Two rails lie along the top of a field sprayer's hull, one over each side wall, and lift a 70 litre tank (690 N of liquid) and its frame clear of the hull. Measured forward from the hull's rear edge, each rail carries 20 mm square posts centred at 134 and 448 mm, a post gusset from 42 to 124 mm, and 20 mm square cross tubes centred at 483 and 683 mm. A tube can pull up with 0.8 kN, so each rail is welded to the hull's top plate. A hatch lid's edge runs 24 mm inboard of the hull's outer face, and a deck lid starts at 715 mm. The tank's grooves that sit on the rails are 56 mm wide. Rain and spray reach everything; 40 rails are needed a year.

The rail lies on the hull over all but its last 2 mm, so it hardly bends. It has to be a straight, flat seat that welds easily to hull, posts and tubes.

Square tube 20 × 20 × 2 mm in S235 does this, sawn to length, with only its ends brushed. Against the rain it is powder coated together with the hull after welding. The coat hardly reaches the inside. The open ends let water run out, but they also let it in, and the bare steel there would rust, so cavity wax must be sprayed in from both ends after coating. At 20 mm it matches the posts and cross tubes, so their faces meet squarely for the welds. Set flush with the hull's outer face, it also leaves 4 mm to the hatch lid. A 25 mm tube would foul the lid.

The length is 707 mm. The front end stands 12 mm past the last cross tube, which leaves room for the weld bead, and stops 10 mm short of the deck lid. The rear end stands 2 mm past the hull's edge. Half the liquid is about 350 N on each rail, which is little for this section. A tube's pull of 0.8 kN is more, and goes through the rail's welds to the hull. Under the tube, the inner side has room for a 20 mm bead with a 2 mm throat. The outer side is flush with the hull, so the bead there only fills the rail's rounded corner, with a throat of about 1 mm. Half the pull, 400 N, on its 20 mm² makes 20 N/mm², which is still little for a weld.

CAD program (CadQuery, mm):

```python
"""Rail. x runs forward along its middle; x = 0 lies 525 mm ahead of the hull's rear edge, and z is up."""

import cadquery as cq

TUBE = 20
TUBE_WALL = 2
RAIL_REAR = -527
RAIL_FRONT = 180


def square_tube(start, end, wall=TUBE_WALL):
    bore = TUBE - 2 * wall
    return (
        cq.Workplane("YZ", origin=(start, 0, 0))
        .rect(TUBE, TUBE)
        .extrude(end - start)
        .edges("|X")
        .fillet(wall)
        .cut(cq.Workplane("YZ", origin=(start, 0, 0)).rect(bore, bore).extrude(end - start))
    )


rail = square_tube(RAIL_REAR, RAIL_FRONT)

result = rail
```
